- Closes the belt case at the rear of a robot's elbow, where a cable tube comes out.
- Datum: the tube's axis; u sideways, v up.
- Case rim, machined flat: a 104 mm circle about the axis, joined to a box from u = -163.7 to 0 and v = ±50 with 10 mm corners. Two ears, 12 mm across, at u = 34, v = ±40.
- M4 threads in the rim: u = -156 and -62, v = ±44.5, and in both ears.
- The tube is 54 mm outside and turns 155° either way at up to 430°/s.
- A rubber ring on the tube runs with its lip, 64 mm across, on this part's inner face.
- A plastic bush, 82 mm across, carries the tube's end from outside. It has three M3 screws on a 70 mm circle, the first straight up.
- IP54, welding dust. 200 a year.

This piece is a lid, a sealing track and a seat for a light bearing bush, all in one plane. A flat sheet does all three. Mild steel, 2.28 mm thick, is cut by laser to the outline of the rim, ears included, and painted.

The hole for the tube is 56 mm, which leaves 1 mm all round, so the tube turns free and only the bush guides it. The rubber lip runs at 32 mm radius. The M3 threads begin at 33.5 mm, so it never crosses a hole.

Those three threads are cut straight into the sheet. At 0.5 mm pitch they have four and a half turns, enough for a bush that carries only the tube's end and some cable. It needs no nuts inside the case, where the belt runs. Six 4.5 mm holes match the rim's threads, with play for the casting.

CAD program (CadQuery, mm):

```python
"""J4 belt lid. The tube's axis is at x = 0, y = 205, so u = x and v = y - 205; z = 0 is the inner face."""

import math
import cadquery as cq

ELBOW_RISE = 205
J4_AT = (0, ELBOW_RISE)
CENTRE = (0, 0)
COVER_SHEET = 2.28
CLEARANCE = {3: 3.4, 4: 4.5, 5: 5.5, 6: 6.6, 8: 9, 10: 11, 12: 13.5}


def circle_of(diameter, count, start=0, about=CENTRE):
    angles = [math.radians(start + 360 * k / count) for k in range(count)]
    return [(about[0] + diameter / 2 * math.cos(a), about[1] + diameter / 2 * math.sin(a)) for a in angles]


def grid_of(us, vs, about=CENTRE):
    return [(about[0] + u, about[1] + v) for u in us for v in vs]


def both(size):
    return -size, size


J4_BORE = 56
BELT_PITCH = 3


def pitch_radius(teeth):
    return teeth * BELT_PITCH / (2 * math.pi)


def span_of(teeth, small, large):
    """Distance of the pulleys' axes at which the belt is taut."""
    step, rest = pitch_radius(large - small), BELT_PITCH * (teeth - (small + large) / 2)
    return (rest + math.sqrt(rest ** 2 - 8 * step ** 2)) / 4


NECK_D = 104
CASE_END = (80, 100)
J4_MOTOR_AT = (-span_of(148, 50, 80), ELBOW_RISE)
J4_LID_EARS, LID_EAR_D = grid_of((34,), both(40), J4_AT), 12
J4_LID_SCREWS = grid_of((-156, -62), both(44.5), J4_AT) + J4_LID_EARS
LINER_BUSH_SCREWS = circle_of(70, 3, 90, J4_AT)
LINER_BUSH_SCREW_D = 3

CASE_NEAR = J4_MOTOR_AT[0] - CASE_END[0] / 2


def belt_case(thick):
    """The J4 belt case's outline as a plate: round about the axis, square round the motor's pulley."""
    neck = cq.Workplane("XY").pushPoints([J4_AT]).circle(NECK_D / 2).extrude(thick)
    ears = cq.Workplane("XY").pushPoints(J4_LID_EARS).circle(LID_EAR_D / 2).extrude(thick)
    return (
        cq.Workplane("XY")
        .moveTo(CASE_NEAR / 2, ELBOW_RISE)
        .rect(-CASE_NEAR, CASE_END[1])
        .extrude(thick)
        .edges("|Z and <X")
        .fillet(10)
        .union(neck)
        .union(ears)
    )


result = (
    belt_case(COVER_SHEET)
    .pushPoints(J4_LID_SCREWS)
    .circle(CLEARANCE[4] / 2)
    .cutBlind(COVER_SHEET)
    .pushPoints([J4_AT])
    .circle(J4_BORE / 2)
    .cutBlind(COVER_SHEET)
    # screws of the liner's bush
    .pushPoints(LINER_BUSH_SCREWS)
    .circle(LINER_BUSH_SCREW_D / 2)
    .cutBlind(COVER_SHEET)
)
```
